Each balancing machine is supplied with a calibration rotor. Its shaft carries a heavy core and a small disc and runs on the machine's steel rollers.

- Positions are from the shaft's left end; overall length 623 mm.
- Support and hold-down rollers can touch it from 53 to 83 mm and from 515 to 555 mm. The machine accepts journals of 12 to 80 mm.
- Core: about 76 kg, from 199 to 414 mm. Its bore is 72 mm, narrowing to 68 mm over the last 50 mm on the right.
- Disc: bore 50 mm, 41 mm long, its left face at 579 mm.
- Both are fitted from the right and must never shift, as the machine has to prove 1 g mm per kg.
- Speed up to 1500 rpm; braking torque up to 22 N m.
- The ends meet axial stop rollers.
- One per machine, 120 a year. Journals are oiled before each run, in dusty air.

A core that moved by 1 µm would add 76,000 g x 0.001 mm = 76 g mm, about as much as the unbalance the machine has to prove. Keys or sliding fits are therefore ruled out, and core and disc are shrunk on.

- **Seats:** 72.07, 68.07 and 50.07 mm, each 0.07 mm over its bore.
- **Stepped core seat:** the 72.07 mm part is only 50 mm long, and the core's 68 mm bore is as short. The hot core thus slides freely and meets both seats only in its last 50 mm, before it can seize.
- **Collar:** 80 mm across, it gives the core a 4 mm shoulder.
- **Journals:** both 60 mm, so both supports take the same setting. To the right the diameters fall from 72 to 50 mm, which lets everything pass on from that end.

The shaft is turned from C45, which can be induction-hardened against wear by the steel rollers. Journals and seats are then ground between centres, so that they share one axis. With plain ends the shaft couldn't be held that way, so each end has a 60° centre hole, 4 mm with an 8.5 mm mouth. The axial stop rollers still bear on the face round it.

CAD program (CadQuery, mm):

```python
"""Rotor shaft. Journals and seats have stock until they are ground.

Its axis is z, and its left end, from which the brief measures, lies at z = -185.
"""

import math
import cadquery as cq

LEAD_IN = 0.5
JOURNAL_D = 60
ROTOR_ENDS = {-1: -185, 1: 438}
CORE_X = (14, 229)
ROTOR_COLLAR_D, ROTOR_NECK_D, JOURNAL_X, SHOULDER_R = 80, 64, (-58, 309), 1
DISC_X = 394
DISC_BORE = 50
CORE_BORES, CORE_SEAT_L, ROTOR_GRIP = (72, 68), 50, 0.07  # stepped shrink seats
CENTRE_D, CENTRE_MOUTH, CENTRE_DEPTH = 4, 8.5, 9  # centre holes, which hold the shaft for grinding


def shaft_steps():
    """Diameter, shoulder and end of each step from the collar outward: the left journal; the core's seats, the neck, the right journal and the disc's seat."""
    places = [CORE_X[0], CORE_X[0] + CORE_SEAT_L, CORE_X[1], JOURNAL_X[1], DISC_X, ROTOR_ENDS[1]]
    sizes = [*[bore + ROTOR_GRIP for bore in CORE_BORES], ROTOR_NECK_D, JOURNAL_D, DISC_BORE + ROTOR_GRIP]
    return [(JOURNAL_D, JOURNAL_X[0], ROTOR_ENDS[-1]), *zip(sizes, places, places[1:])]


stock = 0


def step(d, shoulder, end):
    over = stock * (d != ROTOR_NECK_D)
    return [(d / 2 + over, shoulder), (d / 2 + over, end - math.copysign(2 * (LEAD_IN + over), end - shoulder)), (d / 2 - LEAD_IN, end)]


def centre_hole(side):
    """The outline of the 60-degree centre hole in one end, from its floor to its mouth."""
    end, r, mouth = ROTOR_ENDS[side], CENTRE_D / 2, CENTRE_MOUTH / 2
    floor, cone = end - side * CENTRE_DEPTH, end - side * (mouth - r) / math.tan(math.radians(30))
    return [(0, floor), (r, floor), (r, cone), (mouth, end)]


left, *right = [step(*sizes) for sizes in shaft_steps()]
shoulders = [points[0] for points in (left, *right)]


def at_shoulder(edge):
    """Whether the edge is the inner corner of a shoulder."""
    return edge.geomType() == "CIRCLE" and any(
        math.dist((edge.radius(), edge.Center().z), corner) < 1e-4 for corner in shoulders
    )


spindle = (
    cq.Workplane("XZ")
    .polyline([*centre_hole(-1), *reversed(left), (ROTOR_COLLAR_D / 2, JOURNAL_X[0]), (ROTOR_COLLAR_D / 2, CORE_X[0]), *sum(right, []), *reversed(centre_hole(1))])
    .close()
    .revolve(360, (0, 0, 0), (0, 1, 0))
    .edges()
    .filter(at_shoulder)
    .fillet(SHOULDER_R)
)

result = spindle
```
